Half of a small robot's gear case, 20,000 a year, closes on a seam through the motor's axis; sizes are in mm from the output axis, x toward the motor, depths from the seam. It carries a 5.4 shaft (44 N when someone leans on the robot) whose 8 mm collar reaches 7.45 deep, a fixed 2 mm pin at x = 11.2 ending 7.6 deep, on which a 15.8 mm gear turns with its back 4.6 deep, an 18.6 mm gear on the output axis, and a motor, with a 5.7 mm pinion from x = 17.3, a 6 mm boss from x = 25.7 and a body 20 across and 15 over flats from x = 27.3, which a 9 mm wide strap pulls in with 6 N from x = 30.3. M3 screws pass at (20.6, ±8.75), two 2 mm tapping screws from the other half enter 5.9 at (23, ±5.2), a bracket bears on the face 8.9 deep, and a plate lies 11.6 from the axis.

The half has many bores and seats to hold in line, so it is injection moulded in ABS, parted at the seam, with 1.3 mm walls round the gears and 0.7 degrees of draft.

The shaft runs in a 5.65 mm bore through the wall. Behind its lead-in about 1.05 mm of bore carries the load: 44/(5.4 × 1.05) is about 8 MPa, which ABS takes for a short lean. The collar has 0.15 mm of end play.

A boss seats the gear pin and stops 4.65 mm below the seam, so it also carries the gear's thrust. Its face is only 4.4 mm across, which keeps friction low.

Two 1.6 mm pegs locate the other half. Tapered pilot holes take the tapping screws.

A neck follows the motor's round sides and flats and stops it turning. On its flat stands a hook with a 0.8 mm barb for the strap. A window under the barb lets the mould form it without a slide.

The model, in CadQuery:

```python
"""Gearbox base. The inboard half; it is turned over when fitted."""

import cadquery as cq

CASE_HALF, CASE_END, CASE_CORNER, CASE_WALL, DRAFT = 11.6, 25.6, 4, 1.3, 0.7  # an M3 nut, 5.5 over flats, on the screw at MOUNT_Y clears the plate at CASE_HALF by 0.1
BASE_DEEP = 8.9
NECK_END, NECK_R, NECK_FLAT = 37.3, 11.1, 8.6
TAB_LEN, TAB_W, TAB_T, TAB_HOLE = 5, 5, 1.5, 2
MOUNT_X = 20.6
MOUNT_Y = 8.75
MOUNT_D = 3.1
HOOK_X, HOOK, HOOK_H, HOOK_BARB, HOOK_WINDOW = 31.8, (3, 3.5), 2.2, 0.8, 1.2
CASE_SCREW = (23, 5.2)
PEG, PEG_D, PEG_H, CORING = (-8.5, 8.5), 1.6, 3, (24.7, 8.3)
JOURNAL_D = 5.65
PIN_D = 2
MODULE = 0.5
PINION = 9
WHEEL_1 = 36
PIN_X = MODULE * (PINION + WHEEL_1) / 2 - 0.05  # set close, as the gears part by the play of their bores under load
CROWN_Z = (-4.6, -3, -1.95, 3.15)
CAN_D = 20
CAN_FLAT = 15
CAN_X = 27.3
PIN_Z = CASE_WALL - BASE_DEEP


def both(*points):
    """The points and their twins across the centre line."""
    return [(x, side * y) for x, y in points for side in ((1, -1) if y else (1,))]


def cones(points, bottom, top, height, z=0):
    """Upright cones that stand at the points on the level z, given their end radii."""
    return cq.Workplane("XY").newObject(
        [cq.Solid.makeCone(bottom, top, height, cq.Vector(x, y, z)) for x, y in points]
    )


def can_section(d, flat):
    """The motor's section across x: a circle with two flats."""
    return cq.Sketch().circle(d / 2).rect(2 * d, flat, mode="i")


def neck_half(start, end, d, flat):
    """Half of the motor's section from start to end, its end faces drafted."""
    drafted = (
        cq.Workplane("XY", origin=((start + end) / 2, 0, 0))
        .rect(end - start, 2 * d)
        .extrude(d, taper=DRAFT)
    )
    return (
        cq.Workplane("YZ", origin=(start, 0, 0))
        .placeSketch(can_section(d, flat))
        .extrude(end - start)
        .intersect(drafted)
    )


def case_room(deep):
    """The hollow of a case half that rises from the seam at z = 0: gear room, pinion channel and motor seat."""
    inside, channel = CASE_HALF - CASE_WALL, 3.2
    edge = [(-inside, 4.6), (-4.6, inside), (17.8, inside), (17.8, 6.6), (20, channel + 0.6)]
    outline = [(x, -y) for x, y in edge] + edge[::-1]
    plan = cq.Sketch().polygon(outline + outline[:1]).vertices().fillet(1)
    room = (
        cq.Workplane("XY")
        .placeSketch(plan)
        .extrude(deep - CASE_WALL, taper=DRAFT)
        .faces(">Z")
        .edges()
        .fillet(0.4)
    )
    pinion_channel = (
        cq.Workplane("XY", origin=(CASE_END - CASE_WALL - 8 / 2, 0, 0))
        .placeSketch(cq.Sketch().rect(8, 2 * channel).vertices().fillet(0.6))
        .extrude(deep - 2.8, taper=DRAFT)
    )
    return (
        room.union(pinion_channel)
        .union(neck_half(CASE_END - 3, CAN_X + 1, 6.2, 12))
        .union(neck_half(CAN_X - 0.1, NECK_END + 2, CAN_D + 0.1, CAN_FLAT + 0.1))
    )


def hook_window():
    """The opening in the neck through which the mould forms the underside of the hook's barb."""
    return cq.Workplane("XY", origin=(HOOK_X - HOOK[0] / 2 - HOOK_WINDOW / 2, 0, 0)).box(
        HOOK_WINDOW, HOOK[1], NECK_FLAT + HOOK_H - HOOK_BARB, centered=(True, True, False)
    )


def case_half(deep):
    """What the two halves share, rising from the seam at z = 0."""
    plan = (
        cq.Sketch()
        .rect(CASE_HALF + CASE_END, 2 * CASE_HALF)
        .vertices("<X")
        .fillet(CASE_CORNER)
    )
    case = (
        cq.Workplane("XY", origin=((CASE_END - CASE_HALF) / 2, 0, 0))
        .placeSketch(plan)
        .extrude(deep, taper=DRAFT)
        .faces(">Z")
        .edges()
        .fillet(0.4)
        .union(neck_half(CASE_END - 1, NECK_END, 2 * NECK_R, 2 * NECK_FLAT))
    )

    # eyed tab
    eyed = (
        cq.Sketch()
        .rect(2 * TAB_LEN, TAB_W)
        .vertices()
        .fillet(1)
        .reset()
        .push([(-TAB_LEN / 2, 0)])
        .circle(TAB_HOLE / 2, mode="s")
        .reset()
    )
    tab = cq.Workplane("XY", origin=(-CASE_HALF, 0, 0)).placeSketch(eyed).extrude(TAB_T)

    # hook for the strap, with a ramp behind
    front, back, top = HOOK_X - HOOK[0] / 2, HOOK_X + HOOK[0] / 2, NECK_FLAT + HOOK_H
    hook = (
        cq.Workplane("XZ")
        .polyline([
            (front, NECK_FLAT), (back, NECK_FLAT), (back, top - 1.4), (back - 1.4, top), (front - HOOK_BARB, top),
            (front - HOOK_BARB, top - HOOK_BARB), (front, top - HOOK_BARB),
        ])
        .close()
        .extrude(HOOK[1] / 2, both=True)
    )

    return (
        case.union(tab)
        .union(hook)
        .cut(hook_window())
        .cut(case_room(deep))
        .cut(cones(both((MOUNT_X, MOUNT_Y)), MOUNT_D / 2 + 0.1, MOUNT_D / 2, deep))
        .cut(cones(both(CORING), 1.15, 1.05, 4))
        .cut(cq.Workplane("XY").circle(JOURNAL_D / 2).extrude(deep))
        .cut(cones([(0, 0)], JOURNAL_D / 2 + 0.25, JOURNAL_D / 2 - 0.1, 0.35, deep - CASE_WALL))
    )


seat = 0.05 - CROWN_Z[0]
base = (
    case_half(BASE_DEEP)
    # boss that seats the gear pin and bears the crown gear
    .union(cones([(PIN_X, 0)], 2.2, 2.4, -PIN_Z - seat, seat))
    .cut(cq.Workplane("XY", origin=(PIN_X, 0, seat)).circle(PIN_D / 2).extrude(-PIN_Z - seat))
    .cut(cones([(PIN_X, 0)], PIN_D / 2 + 0.3, PIN_D / 2 - 0.1, 0.4, seat))
    .union(cones(both(PEG), PEG_D / 2 - 0.15, PEG_D / 2, PEG_H, -PEG_H))
    # corners cored from outside
    .cut(cones(both(PEG), 0.65, 0.8, BASE_DEEP - 2, 2))
    # pilot holes
    .cut(cones(both(CASE_SCREW), 0.82, 0.74, BASE_DEEP - CASE_WALL))
)

result = base
```
